- Carries the return current of six motors round a drone's payload tube to two battery packs.
- Datum: tube centre. It lies flat on insulating blocks at every 30°, each with an M5 thread at radius 167.
- Packs connect at 0° and 180°, arms at 30° + 60° steps. The arms' sockets have flat feet, 11 mm wide, which lie on top from radius 178 inward.
- Outside it: the positive ring, from radius 186.5, and a 1.6 mm insulating rib on each block, centred on radius 185.
- Inside it: metal spacers, 10 mm across, on radius 165 at 20° + 60° steps.
- Current: 28 A an arm in hover, 80 A for seconds. One pack alone must be able to feed all six.
- Damp air, vibration.
- One a craft, 120 a year.

With one pack alone, three arms draw through each side of the ring: 84 A. A copper section of 11 x 2 mm carries that at 3.8 A/mm². The pack's own tab then sees 168 A, but over less than 20 mm.

The neighbours set the width. From radius 172.5 to 183.5 the ring stays 2.5 mm off the spacers, 3 mm off the positive ring and 0.7 mm off the ribs.

Twelve tabs point inward, away from the positive ring, each with a 5.5 mm hole at radius 167. Lugs and sockets are bolted there, so nothing is soldered. A 2 mm radius at each tab's root takes out the sharp corner where vibration would start a crack.

Ring and tabs are cut in one piece from sheet by laser, without a tool. It is then tinned against corrosion and powder-coated everywhere but on the tabs and, at the six arms, under the sockets' feet: there the top stays bare out to radius 179, or the feet would rest on the coat and tilt off their contacts.

The model, in build123d:

```python
"""Minus ring."""

import math
from build123d import *

CLEAR = {3: 3.4, 4: 4.5, 5: 5.5, 6: 6.6}
MINUS_R, PLUS_R, BUS_W, BUS_T, TAB_REACH, TAB_BLEND = 178, 192, 11, 2, 18, 2
STATIONS = range(0, 360, 30)
BUS_R = (MINUS_R + PLUS_R) / 2
MINUS_TAB = BUS_R - TAB_REACH


def bus_tab(r, terminal):
    """From a ring's middle to its terminal screw."""
    with BuildSketch() as plan:
        with Locations(((r + terminal) / 2, 0)):
            Rectangle(abs(terminal - r), BUS_W)
        with Locations((terminal, 0)):
            Circle(BUS_W / 2)
            Circle(CLEAR[5] / 2, mode=Mode.SUBTRACT)
    return plan.sketch


r = MINUS_R
terminal = MINUS_TAB

edge = r + math.copysign(BUS_W / 2, terminal - r)
with BuildPart() as ring:
    with BuildSketch() as plan:
        Circle(r + BUS_W / 2)
        Circle(r - BUS_W / 2, mode=Mode.SUBTRACT)
        with PolarLocations(0, len(STATIONS)):
            add(bus_tab(r, terminal))
        fillet([v for v in plan.vertices() if abs(math.hypot(v.X, v.Y) - edge) < 0.001], TAB_BLEND)
    extrude(amount=BUS_T)

result = ring.part
```
